A flat steel hook wrench holds a spindle still while its collet nut is tightened. The bare handle is hard on an oily hand, so it gets a grip.

Positions run along the handle from the centre of the spindle nose:
- Handle: 6 mm thick and 21 mm wide, its edges at −7 and +14 mm from the centre line. It is straight from 70 mm and ends in a full round at 213 mm.
- Nothing may cover the wrench ahead of 70 mm, where it passes the spindle.
- Hand pull up to about 400 N, across the handle's edge.
- The grip must not slide or turn on the handle.
- Contact with cutting oil and coolant, at room temperature.
- The steel is already hardened and blackened when the grip is added.
- 600 a year.

Moulding PVC straight onto the finished handle gives a close fit with no glue, and the flat section stops the grip from turning. It also closes round the handle's end, so it cannot slide back toward the spindle. Against sliding off the end it has only its hold on the steel, which is to be tested.

It starts at 72 mm, just behind the free length, and ends at 214.5 mm, which leaves 142 mm for the hand. The wall is 1.5 mm on the faces and at the edges, near enough even for the plastic to cool alike. The section becomes 24 × 9 mm.

The mould parts at the handle's mid-plane, so both halves taper 1° from there. Outer edges are rounded to 2.4 mm for the palm, except at the square front end. The rounding thins the wall at the steel's corners to about 1 mm. The gate sits in the middle of one edge.

The part in OpenSCAD (millimetres):

```openscad
// Wrench grip.

$fn = 96;

HOOK_T = 6;
HOOK_LOW = -7;
HOOK_HIGH = 14;
HOOK_NECK = 70;
HOOK_END = 213;
GRIP_FROM = 72;
GRIP_WALL = 1.5;
GRIP_R = 2.4;
GRIP_DRAFT = 1;

width = HOOK_HIGH - HOOK_LOW + 2 * GRIP_WALL;
length = HOOK_END + GRIP_WALL - GRIP_FROM;
height = HOOK_T / 2 + GRIP_WALL;
middle = (HOOK_HIGH + HOOK_LOW) / 2;
eps = 1;

module hook_handle() {
    end_r = (HOOK_HIGH - HOOK_LOW) / 2;
    linear_extrude(HOOK_T, center = true)
        hull() {
            translate([HOOK_NECK, HOOK_LOW]) square([1, 2 * end_r]);
            translate([HOOK_END - end_r, middle]) circle(end_r);
        }
}

// Upper half of the round end, drafted and with its top edge filleted
module half_end() {
    steps = 24;
    z = height - GRIP_R;
    x = width / 2 - (z * sin(GRIP_DRAFT) + GRIP_R) / cos(GRIP_DRAFT);
    rotate_extrude()
        polygon(concat(
            [[0, 0], [width / 2, 0]],
            [for (i = [0 : steps])
                let (a = GRIP_DRAFT + (90 - GRIP_DRAFT) * i / steps)
                [x + GRIP_R * cos(a), z + GRIP_R * sin(a)]],
            [[0, height]]
        ));
}

module grip_body() {
    top = height + eps;
    draft = top * tan(GRIP_DRAFT);
    far = GRIP_FROM + length + eps;
    intersection() {
        hull()
            for (x = [GRIP_FROM, GRIP_FROM + length - width / 2], side = [0, 1])
                translate([x, middle, 0])
                    mirror([0, 0, side])
                        half_end();
        // Open end, drafted both ways from the middle plane
        rotate([90, 0, 0])
            linear_extrude(4 * width, center = true)
                polygon([
                    [GRIP_FROM, 0], [GRIP_FROM + draft, -top], [far, -top],
                    [far, top], [GRIP_FROM + draft, top]
                ]);
    }
}

difference() {
    grip_body();
    hook_handle();
}
```
